Behind a robot's elbow is a sloping opening through which fitters reach a belt drive and the wrist's plugs. It needs a removable lid that keeps dust out.

Datum: the middle of the opening's flat rim, u running down the slope and v across. The rim is a full oval (superellipse, exponent 2.8), 251 mm long and 154 mm wide. The housing's flat flanks trim it to a half width of 72 mm at the middle, growing by 0.078 mm per mm of u. M4 threads are at u −104, v ±39 and u 76, v ±60.

Near the middle, cables loop up to 40 mm above the rim and must not be pinched. The lid moves with the arm at up to 223°/s, and takes knocks but no working load. It should carry on the lines of the housing. We build 600 robots a year, with one lid each.

A domed shape with a matched rim, 600 times a year, points to an ABS moulding with a 3 mm wall, which thins to about 2.5 mm on the slopes at both ends. The dome follows the oval rim and rises to 65 mm. Over the middle it leaves roughly 20 mm above the cable loop.

The sides are cut by two flat flanks that start on the housing's own flats and lean inward, so the joint line runs through without a step and the part draws freely from its mould. A panel raised by 2 mm runs along the crown.

The four screws sit in wells open to the side, on 3 mm floors, so short M4 screws do. The upper pair's wells are 9.5 mm wide and the lower pair's 16 mm. Inside corners are rounded by 1.5 mm. At the lower end a small flat stands out of the sloping wall, by 0.1 mm at the rim and about 1.5 mm at its top; the gate is cut off flush there, at the edge of the face that meets the gasket but not on it.

A bare rim on bare metal wouldn't seal: the screws are up to 181 mm apart, and a moulding this long can warp by a few tenths of a millimetre, which lets fine dust in. So the lid closes on a gasket of soft closed-cell foam rubber, 1.5 mm thick, cut to the housing's rim and stuck to it. Round each screw, a foot moulded under the lid, 8 mm across and 0.8 mm high, reaches through a 10 mm hole in the foam and stops on the metal. Washers would stop it too, but could drop into the belt drive when the lid comes off. Where the rim is warped 0.3 mm away, the gap is 1.1 mm and the foam still fills it; solid rubber would be too stiff for four screws to press into such gaps.

The model, in CadQuery:

```python
"""Elbow hood."""

import math
import cadquery as cq

ELBOW_OFFSET = 160
DRAFT = math.tan(math.radians(1.2))
COVER_WALL = 3
CLEAR = {3: 3.4, 4: 4.5, 5: 5.5, 6: 6.6, 8: 9, 10: 11, 14: 15.5}
HEAD = {3: (5.5, 2.5), 4: (7, 3), 5: (8.5, 4), 6: (10, 5), 8: (13, 6), 10: (16, 8), 12: (18, 10), 14: (21, 12)}  # ISO 4762: head, key


def grid(us, vs):
    return tuple((u, v) for u in us for v in vs)


def span(u0, u1, v0, v1):
    return (u0, v0), (u1, v0), (u1, v1), (u0, v1)


def rounded(level, outline, radius):
    face = cq.Face.makeFromWires(cq.Wire.makePolygon([cq.Vector(x, y, level) for x, y in outline], close=True))
    return face.fillet2D(radius, face.Vertices()).outerWire()


def block(root, top, u0, u1, v0, v1, radius, lean=DRAFT):
    """A cast pad with round corners, of that size at its root."""
    less = lean * abs(top - root)
    return cq.Solid.makeLoft([rounded(root, span(u0, u1, v0, v1), radius), rounded(top, span(u0 + less, u1 - less, v0 + less, v1 - less), radius)], True)


def oval_section(z, half_length, half_width, fullness):
    """A superellipse at height z, half_length along x and half_width to each side."""
    fine = []
    for k in range(361):
        c, s = math.cos(math.radians(k / 2)), math.sin(math.radians(k / 2))
        r = (abs(c) ** fullness + abs(s) ** fullness) ** (-1 / fullness)
        fine.append(cq.Vector(r * c * half_length, r * s * half_width, 0))
    run = [0]
    for a, b in zip(fine, fine[1:]):
        run.append(run[-1] + (b - a).Length)
    spots = [fine[0]]
    for k in range(1, 16):
        s = run[-1] * k / 16
        i = sum(r <= s for r in run) - 1
        spots.append(fine[i] + (fine[i + 1] - fine[i]) * ((s - run[i]) / (run[i + 1] - run[i])))
    spots.append(fine[-1])
    halves = []
    for across in (1, -1):
        ends = [cq.Vector(0, across * way * run[-1] / 16, 0) for way in (1, -1)]
        halves.append(cq.Edge.makeSpline([cq.Vector(p.x, across * p.y, z) for p in spots], tangents=ends, parameters=list(range(17)), scale=False))
    return cq.Wire.assembleEdges(halves)


ELBOW_FLANK, FLANK_LEAN = 72, math.tan(math.radians(6))  # half width at ELBOW_OFFSET above the elbow's axis, and lean; HOOD_TOP and HOOD_BOTTOM are (x, z) from that axis too, x to the rear and z up
HOOD_TOP = (-11, 255)
HOOD_BOTTOM = (158, 69)
HOOD_RIM = cq.Plane(
    origin=((HOOD_TOP[0] + HOOD_BOTTOM[0]) / 2, 0, (HOOD_TOP[1] + HOOD_BOTTOM[1]) / 2),
    xDir=(HOOD_BOTTOM[0] - HOOD_TOP[0], 0, HOOD_BOTTOM[1] - HOOD_TOP[1]),
    normal=(HOOD_TOP[1] - HOOD_BOTTOM[1], 0, HOOD_BOTTOM[0] - HOOD_TOP[0]),
)
ELBOW_HOOD_SCREWS = grid((-104,), (-39, 39)) + grid((76,), (-60, 60))

ELBOW_HOOD_ROWS = ((0, 125.6, 77, 2.8), (16, 113, 75, 2.7), (32, 97, 72, 2.6), (47, 75, 67, 2.5), (57, 50, 55, 2.4), (62, 22, 28, 2.2))  # z, half length, half width, fullness
HOOD_LEAN = 0.3
HOOD_FOOT, HOOD_FOOT_D = 0.8, 8  # height and diameter of the feet round the screws: they stop the lid with its foam gasket squeezed from 1.5 to 0.8
HOOD_CREST, CREST_RISE = ((-109.5, 25), (-30, 40), (85.5, 26)), 2  # x, half width of the raised panel along the elbow hood
COVER_CORNER, WELL_CORNER = COVER_WALL / 2, 1  # radii of the inside corners between walls, and round the floor of a screw's well
GATE_WIDTH, GATE_DEPTH, GATE_LAND = 6, 1.8, 0.1  # an edge gate in the outer wall, and how far its land stands out of a round end at the rim


def elbow_flank(way, wall=0):
    """The housing's flank in the frame of the hood's rim, leaning in by HOOD_LEAN."""
    spot = cq.Vector(0, way * (ELBOW_FLANK - wall), ELBOW_OFFSET)
    out = cq.Vector(0, way, FLANK_LEAN).normalized()
    origin = HOOD_RIM.toLocalCoords(spot)
    normal = HOOD_RIM.toLocalCoords(spot + out) - origin
    return cq.Plane(origin=(0, origin.dot(normal) / normal.y, 0), normal=(normal.x, normal.y, HOOD_LEAN))


def corners(solid, convex=True):
    """The edges above a cover's rim at which two faces meet at more than 20 degrees."""
    found = []
    for edge in solid.Edges():
        middle = edge.positionAt(0.5)
        normals = [face.normalAt(middle) for face in edge.ancestors(solid, "Face").Faces()]
        if len(normals) < 2:
            continue
        a, b = normals[:2]
        if math.degrees(a.getAngle(b)) > 20 and min(a.z, b.z) > -0.5 and solid.isInside(middle + (a - b).normalized() * 0.2) != convex:
            found.append(edge)
    return found


def eased(body, convex=True, radius=COVER_CORNER):
    """The inside corners of a cover are the convex edges of its hollow, and the concave ones of its outside."""
    solid = body.Solids()[0]
    return solid.fillet(radius, corners(solid, convex))


def screw_wells(wells, width, floor, top):
    """Wells (x, y, way out in degrees) that open through a cover's side."""
    well = block(floor, top, -width / 2, 45, -width / 2, width / 2, width / 2 - 0.3, -DRAFT)
    return [well.moved(cq.Location(cq.Vector(x, y, 0), cq.Vector(0, 0, 1), way)) for x, y, way in wells]


def cover_faces(outer, inner, wells, screw, wall=COVER_WALL, room=2.5):
    """The outside and the hollow of a cover, with the wells of its screws."""
    width = HEAD[screw][0] + room
    return (outer.cut(*(well.fillet(WELL_CORNER, well.faces("<Z").Edges()) for well in screw_wells(wells, width, COVER_WALL, 200))),
            inner.cut(*screw_wells(wells, width + 2 * wall, -12, 200)))


def with_gate_land(outer, end):
    """A small flat on a round end, on which the gate is cut off flush."""
    return outer.Solids()[0].fuse(block(0, GATE_DEPTH + 0.2, end - 2, end + GATE_LAND, -GATE_WIDTH / 2 - 1, GATE_WIDTH / 2 + 1, 0.5))


def elbow_crown(wall):
    sections = []
    for z, long, wide, fullness in ELBOW_HOOD_ROWS:
        rise = z / ELBOW_HOOD_ROWS[-1][0]
        z, less = z - wall * rise ** 2, wall * (1.15 - rise ** 3)
        sections.append(oval_section(z, long - less, wide - less, fullness))
    return cq.Solid.makeLoft(sections)


def elbow_dome(wall):
    def crest(less):
        return [(x - less * math.copysign(1, x), way * (half - less)) for way in (-1, 1) for x, half in HOOD_CREST[::-way]]

    panel = cq.Solid.makeLoft([rounded(z, crest(wall + less), 20 - wall) for z, less in ((2, -3), (70, 3))], True)
    dome = cq.Workplane(obj=panel).intersect(elbow_crown(wall - CREST_RISE)).union(elbow_crown(wall))
    for way in (-1, 1):  # the flat flanks run on from the housing
        dome = dome.cut(cq.Workplane(elbow_flank(way, wall)).rect(600, 600).extrude(200))
    return dome.solids().val()


wells = [(*spot, way) for spot, way in zip(ELBOW_HOOD_SCREWS, (-135, 135, -70, 70))]
outer, inner = cover_faces(eased(elbow_dome(0), convex=False), elbow_dome(COVER_WALL), wells[:2], 4)
outer, inner = cover_faces(outer, inner, wells[2:], 4, room=9)

foot_plane = cq.Workplane("XY", origin=(0, 0, -HOOD_FOOT))
feet = foot_plane.pushPoints(ELBOW_HOOD_SCREWS).circle(HOOD_FOOT_D / 2).extrude(HOOD_FOOT + 1)
holes = foot_plane.pushPoints(ELBOW_HOOD_SCREWS).circle(CLEAR[4] / 2).extrude(HOOD_FOOT + COVER_WALL)

result = (
    cq.Workplane(obj=with_gate_land(outer, ELBOW_HOOD_ROWS[0][1]))
    .union(feet)
    .cut(cq.Workplane(obj=eased(inner)))
    .cut(holes)
    .translate((0, 0, HOOD_FOOT))  # the feet stand on the housing's rim, at z = 0
)
```
